A chuck's sleeve can turn 20 degrees on its nut. One part, fixed to the nut, must hold the sleeve at either end of that play and, at the locked end, engage a fixed ratchet.

Heights are from the nut's front face. The nut's collar is 30.6 mm inside and 33 outside, up to 6.5, with six 9.5 mm slots at every 60 degrees. A ledge of 28 mm bore fills its lowest 1.5 mm between the slots.

The sleeve's liner has a 33.2 mm bore. Pockets of 4.2 mm radius reach 17.8 mm from the axis: two for the detent, at 60 and 80 degrees when unlocked, and one for the pawl, at -60. Locking brings plain bore over the pawl's slot.

The ratchet stands from 0.15 to 6.45 and has 48 teeth, 25 to 26.2 mm across. Seen from the front, it lets the nut turn clockwise and stops it turning back. The pawl holds 2 N m, about 156 N at the teeth, and must clear them when unlocked. The slots at 0, 120 and 240 degrees are taken. Greased; 100,000 a year.

Detent, pawl and fixing can all be one strip of spring steel, blanked and formed on a multi-slide. That saves separate springs and pins at this volume.

The strip is 0.6 mm thick and 5 mm wide. Its middle is an open ring of about 203 degrees that lies in the collar on the ledge. It is formed 28 degrees more open, so it presses outwards and stays put. A tab, 9.2 mm wide and 1.5 mm deep, drops into the slot at 180 degrees and stops it turning.

At each end a hump passes out through a slot to 17.8 mm radius. One is the detent. The other follows the liner: when plain bore comes over it, it is pushed in by 1.2 mm and carries the 3.3 mm pawl at its end into the teeth. The humps are bent to 2.4 mm inside, four thicknesses, so hard strip doesn't crack. Peak stress is estimated at 1,040 MPa, still to be tested.

The part in FreeCAD (millimetres):

```python
"""Pawl spring, drawn as fitted and unlocked; its ring is formed 28 degrees more open."""

from math import atan2, copysign, degrees
import FreeCAD as App
import Part
from FreeCAD import Vector

SLEEVE_D = 40.5
COLLAR_BORE = 30.6
LEDGE_H = 1.5
SLOTS = 6
STRIP_T, STRIP_W, TAB_W = 0.6, 5, 9.2
BEND_R, FLAT, PAWL_L = 2.4, 0.7, 3.3


def turned(vector, angle):
    return App.Rotation(Vector(0, 0, 1), angle).multVec(vector)


HUMP_AT, FOOT_BEND, TAIL_BEND, PAWL_BEND = 360 / SLOTS, 40, 33, 12
RING_R, HUMP_R = (COLLAR_BORE - STRIP_T) / 2, BEND_R + STRIP_T / 2  # in the middle of the strip
CROWN = Vector(RING_R + HUMP_R, FLAT, 0) + turned(Vector(-2 * HUMP_R, FLAT, 0), -FOOT_BEND)  # a hump's centre, its foot on +x
HUMP_HALF = degrees(atan2(CROWN.y, CROWN.x))
RING_BEND = 360 - 2 * (HUMP_AT + HUMP_HALF)
HUMP = [(HUMP_R, -FOOT_BEND), (HUMP_R, 2 * (FOOT_BEND + HUMP_HALF))]  # radius and angle of each bend, from the ring outward
DETENT_ARM, PAWL_ARM = [*HUMP, HUMP[0], (RING_R, TAIL_BEND)], [*HUMP, (HUMP_R, -PAWL_BEND)]


def strip_sides(at, way):
    """The points on the left and right side of the strip."""
    across = turned(way, 90) * (STRIP_T / 2)
    return at + across, at - across


edges = []  # in order around the strip
for hand, bends, last in ((-1, DETENT_ARM, FLAT), (1, PAWL_ARM, PAWL_L)):
    ring = Part.makeCircle(
        RING_R - hand * STRIP_T / 2, Vector(0, 0, 0), Vector(0, 0, 1), 180 - RING_BEND / 2, 180 + RING_BEND / 2
    )
    left, right = [], []
    at = turned(Vector(-RING_R, 0, 0), hand * RING_BEND / 2)
    way = turned(Vector(0, -hand, 0), hand * RING_BEND / 2)
    for radius, angle in bends:
        angle = hand * angle
        foot = at + way * FLAT
        centre = foot + turned(way, 90) * copysign(radius, angle)
        for side, start, p in zip((left, right), strip_sides(at, way), strip_sides(foot, way)):
            middle = centre + turned(p - centre, angle / 2)
            end = centre + turned(p - centre, angle)
            side.append(Part.LineSegment(start, p).toShape())
            side.append(Part.Arc(p, middle, end).toShape())
        at, way = centre + turned(foot - centre, angle), turned(way, angle)
    tip = strip_sides(at + way * last, way)
    for side, start, p in zip((left, right), strip_sides(at, way), tip):
        side.append(Part.LineSegment(start, p).toShape())
    edges += [ring, *left, Part.LineSegment(*tip).toShape(), *reversed(right)]

spring = Part.Face(Part.Wire(edges)).extrude(Vector(0, 0, LEDGE_H + STRIP_W))

# leaves the tab, which anchors it in a slot of the nut
tab = Part.makeBox(TAB_W, TAB_W, LEDGE_H, Vector(-RING_R - TAB_W / 2, -TAB_W / 2, 0))
spring = spring.cut(Part.makeCylinder(SLEEVE_D / 2, LEDGE_H).cut(tab))

result = spring.removeSplitter()
Part.show(result)
```
